In a flooded thruster motor, this part holds the winding and both shaft bearings on a nylon hub, in sea water to 100 m, against 0.7 N m of torque and 47 N of thrust either way. Along the shaft from the hub's seat, the hub offers a recess 36.6 mm across and 5 mm high above the seat and a 16.6 mm bore below it, three M3 screws that rise 4.5 mm past the seat at radius 13 (60, 180 and 300°), and a 5 mm lead at 0° and radius 11.5; the stator, 12 mm bore and 28 mm outside, lies from 6.5 to 28.5 mm. Flanged bushes of 8 mm diameter, 7 mm long under the flange, enter from -3 and from 29 mm, and magnets of 29 mm bore turn round the stator in a rotor that begins at 6 mm; 48 a year.

The magnets run only 0.5 mm from the stator, so bearings and stator must share one axis. The tube and the 8 H7 bush seat are turned in one chucking, from 6061-T6 that also draws heat from the winding; hard anodising protects it from the sea. Both fits are sizes after anodising: half of a 0.05 mm coat grows outward, so the tube is turned to 11.91 mm and the bush seat 0.05 mm over its H7 limits.

- **Tube:** 11.96 mm outside, a bonding fit in the stator, with a wall of 2 mm. Peak torque puts 0.14 MPa into the bond.
- **Shoulder:** 16 mm across, at 6.5 mm. It sets the stator's height.
- **Flange:** 36 mm across and 5 mm thick. It fills the recess, stays below the rotor, and gives the M3 screws 4.5 mm of thread.
- **Pilot:** 16 mm across and 3 mm long, in the hub's bore.
- **Slot:** 6 mm wide and open at the rim, so the lead is laid in sideways.

The part in build123d (millimetres):

```python
"""Stator carrier."""

import math
from build123d import *

HUB_ANGLES = (60, 180, 300)
HUB_SCREW_R = 13
PILOT_D = 16
PILOT_L = 3
CARRIER_D, CARRIER_T, CARRIER_TUBE_D, CARRIER_END = 36, 5, 11.96, 29
STATOR_Z = 6.5
BUSH_D = 8
LEAD_R = 11.5
LEAD_SLOT = 6
DOWN = (Align.CENTER, Align.CENTER, Align.MAX)


def polar(r, angle):
    return r * math.cos(math.radians(angle)), r * math.sin(math.radians(angle))


def drilled(d, depth):
    Cylinder(d / 2, depth, align=DOWN, mode=Mode.SUBTRACT)


def section(points, plane=Plane.XZ):
    with BuildSketch(plane) as outline:
        Polygon(*points, align=None)
    return outline.sketch.faces()[0]


def lead_slot(z):
    with BuildSketch(Plane.XY.offset(z)) as slot:
        SlotCenterPoint((LEAD_R + 6, 0), (LEAD_R, 0), LEAD_SLOT)
    return slot.sketch


pilot, flange, tube, bore = PILOT_D / 2, CARRIER_D / 2, CARRIER_TUBE_D / 2, BUSH_D / 2
with BuildPart() as carrier:
    revolve(section([(bore + 0.3, -PILOT_L), (pilot - 0.4, -PILOT_L), (pilot, 0.4 - PILOT_L), (pilot, 0), (flange - 0.4, 0), (flange, 0.4), (flange, CARRIER_T), (pilot, CARRIER_T),
                     (pilot, STATOR_Z), (tube, STATOR_Z), (tube, CARRIER_END - 0.4), (tube - 0.4, CARRIER_END), (bore + 0.3, CARRIER_END), (bore, CARRIER_END - 0.3), (bore, 0.3 - PILOT_L)]), Axis.Z)
    extrude(lead_slot(0), CARRIER_T, mode=Mode.SUBTRACT)
    with Locations([(*polar(HUB_SCREW_R, a), CARRIER_T) for a in HUB_ANGLES]):
        drilled(3, CARRIER_T)

result = carrier.part
```
